- Closes the opening through which the elbow motor and a junction block of a painting robot are fitted and serviced.
- Datum: the elbow axis, on the housing's machined face; heights run outward.
- The face follows two arcs joined by tangents: 92.6 mm radius round the axis, and 58.6 mm round a point 110 mm away.
- Six M4 threads, 10 mm deep. Four lie 85.5 mm from the axis, at 80 and 147 degrees to either side of the line to the second centre. Two lie 51.5 mm from that centre, at 42 degrees to either side.
- The motor's end, 66 mm across, stands out by 23 mm. An encoder plug leaves it toward the second centre and reaches 15 mm out.
- No load except knocks; overspray outside; sealant on the joint.
- 300 a year.

The cover is a cup over the motor's end with a lobe over the junction block. Its outline has radii of 92 and 58 mm, a little over half a millimetre inside the housing's face, so a small casting error doesn't leave an overhang.

At 300 a year a sand casting in A356 gives this rounded shape without a press tool. The wall is 4 mm, and the sides have draft.

The cup is 54 mm high over the motor and leaves 27 mm above its end. Toward the lobe the top falls away to about 24 mm, since only the plug and its lead stand out of the housing there.

Holes through the full height would need very long screws. Six notches in the side lead down to ears 5 mm thick instead. M4 × 12 screws then engage 7 mm of thread, or 1.75 diameters. The notches open outward and upward, so the pattern still draws. Rim and ears are milled, and the rim takes the sealant.

The model, in build123d:

```python
"""Far cover."""

import math
from dataclasses import dataclass, replace
from functools import cache
from build123d import *

HERE = Location()
FLIP = Rot(180, 0, 0)
TURRET = Location(Plane.XZ)
DRAFT = math.tan(math.radians(1.5))
STOCK = 3  # on cast faces that are machined
PITCH = {3: 0.5, 4: 0.7, 5: 0.8, 6: 1, 8: 1.25, 10: 1.5, 12: 1.75, 14: 2, 16: 2}
CLEAR = {3: 3.4, 4: 4.5, 5: 5.5, 6: 6.6, 8: 9, 10: 11, 12: 13.5, 14: 15.5, 16: 17.5}
SINK = {3: 6.5, 4: 8, 5: 10, 6: 11, 8: 15, 10: 18, 12: 20, 14: 24, 16: 26}
POINT = math.tan(math.radians(20))  # cone of a 140 degree drill


def polar(r, angle):
    return r * math.cos(math.radians(angle)), r * math.sin(math.radians(angle))


def cut(*tools):
    add(list(tools), mode=Mode.SUBTRACT)


def corner_points(profile):
    """The corners of a half section (r, z) or (r, z, chamfer)."""
    points = []
    for before, (r, z, *chamfer_size), after in zip(profile[-1:] + profile[:-1], profile, profile[1:] + profile[:1]):
        for other in (before, after) if chamfer_size else ():
            share = chamfer_size[0] / math.dist((r, z), other[:2])
            points.append((r + (other[0] - r) * share, z + (other[1] - z) * share))
        points += [] if chamfer_size else [(r, z)]
    return points


def half_section(profile):
    return Face(Wire.make_polygon([(r, 0, z) for r, z in corner_points(profile)]))


def turned(profile, at=HERE):
    return at * Solid.revolve(half_section(profile), 360, Axis.Z)


def corners(*points):
    """The corner circles (x, y, r) of a polygon (x, y, r) that runs anticlockwise; a hollow corner's r comes out negative."""
    circles = []
    for a, (x, y, r), b in zip(points[-1:] + points[:-1], points, points[1:] + points[:1]):
        u, v = Vector(a[0] - x, a[1] - y).normalized(), Vector(b[0] - x, b[1] - y).normalized()
        centre = Vector(x, y) + (u + v) * (r / abs(u.cross(v).Z))
        circles.append((centre.X, centre.Y, math.copysign(r, v.cross(u).Z)))
    return circles


def band(circles, inset=0, z=0):
    """The outline of a band laid anticlockwise round circles (x, y, r), drawn in by inset."""
    if len(circles) == 1:
        return Pos(*circles[0][:2], z) * Wire.make_circle(circles[0][2] - inset)
    normals = []
    for (x, y, r), (x1, y1, r1) in zip(circles, circles[1:] + circles[:1]):
        angle = math.atan2(y1 - y, x1 - x) - math.acos((r - r1) / math.hypot(x1 - x, y1 - y))
        normals.append(Vector(math.cos(angle), math.sin(angle)))
    arcs = []
    for (x, y, r), m, n in zip(circles, normals[-1:] + normals[:-1], normals):
        kept = max(r - inset, min(r, 3)) if r > 0 else r - inset
        centre = Vector(x, y, z) - (m + n) * ((kept - r + inset) / (1 + m.dot(n)) if kept > r - inset else 0)
        arcs.append((centre + m * kept, Vector(-m.Y, m.X), centre + n * kept))
    return Wire([edge for (a, way, b), (c, *_) in zip(arcs, arcs[1:] + arcs[:1]) for edge in (Edge.make_tangent_arc(a, way, b), Edge.make_line(b, c))])


def prism(circles, z0, z1, at=HERE):
    return at * Solid.extrude(Face(band(circles, 0, z0)), (0, 0, z1 - z0))


def slab(circles, *levels, edge=0, inset=0, at=HERE):
    """A cast body that is widest at the first level and drafted toward one or two others, where its edges are rounded."""
    wide, *ends = levels
    solid = Solid.make_loft([band(circles, inset + abs(z - wide) * DRAFT, z) for z in sorted(levels)], ruled=True)
    if edge:
        solid = solid.fillet(edge, [e for e in solid.edges() if any(abs(e.center().Z - z) < 1e-4 for z in ends)])
    return at * solid


@dataclass(frozen=True)
class Bolts:
    """A group of screws: M size, length, places, the z under the heads and the z of the tapped face."""
    size: int
    length: int
    points: tuple
    seat: float
    face: float
    at: Location = None
    through: float = 0  # thickness of the tapped wall, where the thread goes through it
    fine: float = 0  # pitch, where it is not the coarse one

    def on(self, frame):
        return replace(self, at=frame * (self.at or HERE))

    def places(self, z):
        """A frame at each screw, at height z, with +z toward the head."""
        return [(self.at or HERE) * Pos(x, y, z) * (HERE if self.seat >= self.face else FLIP) for x, y in self.points]

    @property
    def pitch(self):
        return self.fine or PITCH[self.size]

    @property
    def thread(self):
        return self.through or math.ceil(self.length - abs(self.seat - self.face) + 1.5 * self.pitch)

    @property
    def drilled(self):
        return self.thread + math.ceil(2 * self.pitch)

    def passages(self, sink=0):
        """Clearance holes, with counterbores or spot faces that reach sink above the seat."""
        r, big, grip = CLEAR[self.size] / 2, SINK[self.size] / 2, abs(self.seat - self.face)
        top = [(r, 0), (big, 0), (big, sink), (0, sink)] if sink else [(r, 0.01), (0, 0.01)]
        return [turned([(0, -grip - 0.01), (r, -grip - 0.01), *top], at) for at in self.places(self.seat)]

    def tapped(self):
        r, core = self.size / 2, (self.size - self.pitch) / 2
        end = [] if self.through else [(core, -self.thread), (core, -self.drilled)]
        tip = -self.through if self.through else -self.drilled - core * POINT
        return [turned([(0, 0.01), (r, 0.01), (r, -self.thread), *end, (0, tip)], at) for at in self.places(self.face)]

    def threads(self):
        return [{"male": False, "d": self.size, "pitch": self.pitch, "from": list(at.position), "to": list((at * Pos(0, 0, -self.thread)).position)} for at in self.places(self.face)]


COVER_WAY = 155
COVER_WALL, COVER_EAR, COVER_INSET, NOTCH_R = 4, 5, 6.5, 5


@dataclass(frozen=True)
class Cover:
    """A cup with a notch for each screw. spots: each screw's x, y and the direction in which its notch opens."""
    outline: list
    high: float
    edge: float
    spots: tuple
    at: Location
    gasket: float = 0

    @property
    def bolts(self):
        return Bolts(4, 12, tuple(spot[:2] for spot in self.spots), COVER_EAR, -self.gasket)

    def shell(self, outside=None, room=None):
        """The casting's outside, with stock on the rim and on the ears, and its hollow, which ends in a print."""
        def slot(x, y, way, r):
            return [(x, y, r), (x + polar(20, way)[0], y + polar(20, way)[1], r + 2)]
        outside = outside or slab(self.outline, -STOCK, self.high, edge=self.edge)
        room = room or slab(self.outline, -STOCK, self.high - COVER_WALL, inset=COVER_WALL, edge=2.5)
        flare_out = -(self.high + 1 - COVER_EAR) * DRAFT
        notches = [slab(slot(*spot, NOTCH_R), self.high + 2, COVER_EAR + 1, inset=flare_out) for spot in self.spots]
        bosses = [slab(slot(*spot, NOTCH_R + COVER_WALL), self.high + 2, -STOCK - 2, inset=flare_out) for spot in self.spots]
        return outside.cut(*notches), room.cut(*bosses).fuse(slab(self.outline, -STOCK, -STOCK - 20, inset=COVER_WALL))


def round_arc(x, y, r, *angles):
    return tuple((x + polar(r - COVER_INSET, angle)[0], y + polar(r - COVER_INSET, angle)[1], angle) for angle in angles)


ELBOW_FAR = -95
FAR_OUTLINE = [(0, 0, 92), (*polar(110, -COVER_WAY), 58)]
FAR_SPOTS = round_arc(*FAR_OUTLINE[0], *(turn - COVER_WAY for turn in (80, 147, -147, -80))) + round_arc(*FAR_OUTLINE[1], 42 - COVER_WAY, -42 - COVER_WAY)
FAR_COVER = Cover(FAR_OUTLINE, 54, 7, FAR_SPOTS, Pos(0, 0, ELBOW_FAR) * FLIP)
FAR_SIDE = ((-110, -20, 3), (190, -20, 3), (190, 18, 3), (52, FAR_COVER.high, 90), (-110, FAR_COVER.high, 3))  # from the side: it falls away toward the lobe


@cache
def far_cover_shell():
    shells = []
    for inset, edge in ((0, FAR_COVER.edge), (COVER_WALL, 2.5)):
        with BuildPart() as shell:
            add(slab(FAR_OUTLINE, -STOCK, 2 * FAR_COVER.high, inset=inset))
            add(prism(corners(*FAR_SIDE), -100, 100, Rot(0, 0, -COVER_WAY) * TURRET * Pos(0, -inset)), mode=Mode.INTERSECT)
            across = Axis((0, 0, 0), (*polar(1, 90 - COVER_WAY), 0))
            fillet([e for e in shell.edges() - shell.edges().filter_by(across) if all(v.Z > 0 for v in e.vertices())], edge)
        shells.append(shell.part.solid())
    return FAR_COVER.shell(*shells)


shell = far_cover_shell()
cover = FAR_COVER

with BuildPart() as part:
    add(shell[0])
    cut(shell[1])
    split(bisect_by=Plane.XY)
    cut(*cover.bolts.passages(2))

result = part.part
```
